- This is one side of a small robot arm's turret. It carries the shoulder servo and the fixed pin of a levelling rod.
- Datum: middle of the floor's top edge, x forward, z up; mm.
- Floor tabs, z −3 to 0: x −21.7 to −9.1, 8.8 to 13.8, 16.7 to 21.7.
- Front cross member, x 23.4 to 26.4: tabs at z −3.1 to −0.1, 6.2 to 8.5, 10.1 to 12.4.
- Rear cross member, x −26.4 to −23.4: tabs at z −6.2 to −0.2, 6.2 to 12.4.
- An M3 screw enters each member at x ±24.9, z 3.1.
- Servo case 22.8 × 12.2, centred on (9, 23), long side level; M3 collar screws 9.4 above and below its centre.
- M3 rod pin at (−20.9, 38.7).
- A fixed plate lies below z −9.6.
- Loads: 0.15 N·m from the servo; 4 N on the pin, which is also the arm's end stop.
- 3,000 a year, indoors.

Everything this wall does lies in one plane, so it is a single laser-cut plate of 3 mm acrylic.

The tab slots are 0.2 mm larger than their tabs. The servo's window is 23 × 12.3 mm: only 0.1 mm wider than the case, so that the window takes the torque. At 0.15 N·m over a case length of 22.8 mm that is about 7 N.

The outline runs from x −29 to 29 and starts at z −7.8, which clears the plate below by 1.8 mm. The top slopes up from about 34.5 at the front to a rounded peak of 42.5 at the rear, because the rod pin sits higher than anything else. About 2.3 mm of sheet remains round its hole.

Pin and collar screws form their own threads in 2.6 mm holes. The members' screws pass through 3.2 mm holes. The thinnest places are 1.4 mm: between the two upper front slots, and above each member's screw hole.

CAD program (FreeCAD, mm):

```python
"""Right wall, lying flat with its outer face up: x is forward, and y here is the brief's z."""

import FreeCAD as App
import Part
from FreeCAD import Vector
from math import cos, radians, sin

T = 3  # measured for each batch of sheet, which may be 2.8 to 3.2; slots and planes follow it
PLAY = 0.2  # of a tab in its slot, and between plates that turn on each other
SNUG = 0.1  # across a servo's case: the window takes its torque, and the collar only keeps it in
CLEAR = 3.2  # an M3 screw turns freely
PILOT = 2.6  # an M3 screw forms its own thread
SERVO_L, SERVO_W = 22.8, 12.2
SERVO_MID = 5.3  # from the shaft to the middle of the case
WINDOW_L, WINDOW_W = SERVO_L + PLAY, SERVO_W + SNUG
COLLAR_HOLE = 9.4
HALF_L = 23.4
SHOULDER = Vector(14.3, 23, 0)
WALL_HALF, WALL_BOTTOM, WALL_R = 29, -7.8, 3
WALL_KNEE, WALL_BROW, WALL_PEAK = 32, 34.4, (-22.6, 42.8)  # the right wall's top rises to the levelling rod
MEMBER_BOTTOM, MEMBER_TOP, MEMBER_SCREW_Z = -6.2, 12.4, 3.1
MEMBER_X = HALF_L + T / 2
RIGHT, LEFT = -1, 1
FLOOR_TABS = {LEFT: [(-21.7, -12.2), (7.1, 21.7)], RIGHT: [(-21.7, -9.1), (8.8, 13.8), (16.7, 21.7)]}
TWIN_TABS = [(6.2, 8.5), (10.1, MEMBER_TOP)]  # 1.4 of wall between their slots
FRONT_TABS = {LEFT: [(MEMBER_BOTTOM, -2.2), *TWIN_TABS], RIGHT: [(-3.1, -0.1), *TWIN_TABS]}
REAR_TABS = {LEFT: [(MEMBER_BOTTOM, -2.2), (6.2, MEMBER_TOP)], RIGHT: [(MEMBER_BOTTOM, -0.2), (6.2, MEMBER_TOP)]}
LEVEL_SIDE, LEVEL_ANGLE = 38.5, 156


def polar(length, angle):
    return Vector(length * cos(radians(angle)), length * sin(radians(angle)), 0)


TO_REAR = polar(LEVEL_SIDE, LEVEL_ANGLE)
ANCHOR = SHOULDER + TO_REAR
WALL_WINDOW = SHOULDER - Vector(SERVO_MID, 0, 0)


def tab_slot(x0, x1, y0, y1):
    """The slot for a tab of that section."""
    corner = Vector(min(x0, x1) - PLAY / 2, min(y0, y1) - PLAY / 2, 0)
    return Part.makeBox(abs(x1 - x0) + PLAY, abs(y1 - y0) + PLAY, T, corner)


def holes(diameter, *places):
    return [Part.makeCylinder(diameter / 2, T, place) for place in places]


def wall_openings(side):
    openings = []
    for start, end in FLOOR_TABS[side]:
        openings.append(tab_slot(start, end, -T, 0))
    for way, tabs in ((1, FRONT_TABS), (-1, REAR_TABS)):
        for low, high in tabs[side]:
            openings.append(tab_slot(way * HALF_L, way * (HALF_L + T), low, high))
        openings += holes(CLEAR, Vector(way * MEMBER_X, MEMBER_SCREW_Z, 0))
    openings.append(Part.makeBox(WINDOW_L, WINDOW_W, T, WALL_WINDOW - Vector(WINDOW_L / 2, WINDOW_W / 2, 0)))
    openings += holes(PILOT, WALL_WINDOW + Vector(0, COLLAR_HOLE, 0), WALL_WINDOW - Vector(0, COLLAR_HOLE, 0))
    return openings


corners = [(-WALL_HALF, WALL_BOTTOM), (WALL_HALF, WALL_BOTTOM), (WALL_HALF, WALL_BROW), WALL_PEAK, (-WALL_HALF, WALL_KNEE)]
outline = Part.makePolygon([Vector(x, y, 0) for x, y in corners + corners[:1]])
wall = Part.Face(outline).extrude(Vector(0, 0, T))
wall = wall.makeFillet(WALL_R, [e for e in wall.Edges if e.BoundBox.ZLength > T / 2])
wall = wall.cut(wall_openings(RIGHT) + holes(PILOT, ANCHOR))

result = wall
Part.show(result)
```
